- Joins a gauge's pointer to its spindle. It must push on by hand for a trial, pull off and reset at any angle, then stay put for good.
- Datum: the pointer's back face, positive toward the driver.
- Pointer: aluminium, 0.3 mm thick, with a 3.2 mm hole in a 5.6 mm disc.
- Spindle: tapered 1:20, from 1.46 mm diameter at -4.8 mm to 1.28 mm at its tip at -1.2 mm, in the final position.
- Dial: a 4.4 mm hole, from -1.95 to -1.15 mm. Movement plate at -5.05 mm. Glass at +1.85 mm.
- Final fitting push: about 300 N, once.
- The front is in view and should match a black pointer. 20,000 a year.

A 1:20 taper does both jobs: it locks by friction, yet lets go when pulled. The bore is 1.4 mm at its mouth, 3.8 mm behind the pointer, where the spindle measures 1.41 mm. That 0.01 mm of interference takes 0.2 mm of extra push. The bore is 3.4 mm deep, so the spindle's tip stops 0.8 mm short of the bottom.

The hub is headed from C260 brass, which is ductile enough for the upset cap and for staking. A ground punch sinks the taper, cheaper than reaming 20,000 small blind holes.

The 2.1 mm body leaves a 0.35 mm wall at the mouth and 1.15 mm of room in the dial. In front, the 5.6 mm cap covers the pointer's disc and stays 1.05 mm from the glass. Behind, a shoulder is staked out to 4 mm, overlapping the pointer's hole by 0.4 mm all round. The hub is painted black, with the bore masked.

CAD program (OpenSCAD, mm):

```openscad
// Pointer hub.

$fn = 96;

CENTRE_D = 5.6;
POINTER_T = 0.3;
CAP_T = 0.5;
HUB_D = 2.1;
HUB_SEAT = 3.2;
HUB_L = 3.8;
HUB_BORE = 1.4;
HUB_DEPTH = 3.4;
TAPER = 1 / 20;
COLLAR_D = 4;
COLLAR_T = 0.3;
HUB_LEAD = 0.1;
STAKE_PLAY = 0.1;

// Of the hub's bore, this far in from its mouth.
function taper_radius(depth) = (HUB_BORE - TAPER * depth) / 2;

module hub_section(collar_d = COLLAR_D, collar_t = COLLAR_T) {
    seat_r = (HUB_SEAT - STAKE_PLAY) / 2;
    top = POINTER_T + CAP_T;
    polygon([
        [0, HUB_DEPTH - HUB_L],
        [taper_radius(HUB_DEPTH), HUB_DEPTH - HUB_L],
        [taper_radius(0), -HUB_L],
        [HUB_D / 2 - HUB_LEAD, -HUB_L],
        [HUB_D / 2, -HUB_L + HUB_LEAD],
        [HUB_D / 2, -collar_t],
        [collar_d / 2, -collar_t],
        [collar_d / 2, 0],
        [seat_r, 0],
        [seat_r, POINTER_T],
        [CENTRE_D / 2, POINTER_T],
        [CENTRE_D / 2, top - HUB_LEAD],
        [CENTRE_D / 2 - HUB_LEAD, top],
        [0, top],
    ]);
}

module make_hub(collar_d = COLLAR_D, collar_t = COLLAR_T) {
    rotate_extrude()
        hub_section(collar_d, collar_t);
}

make_hub();
```
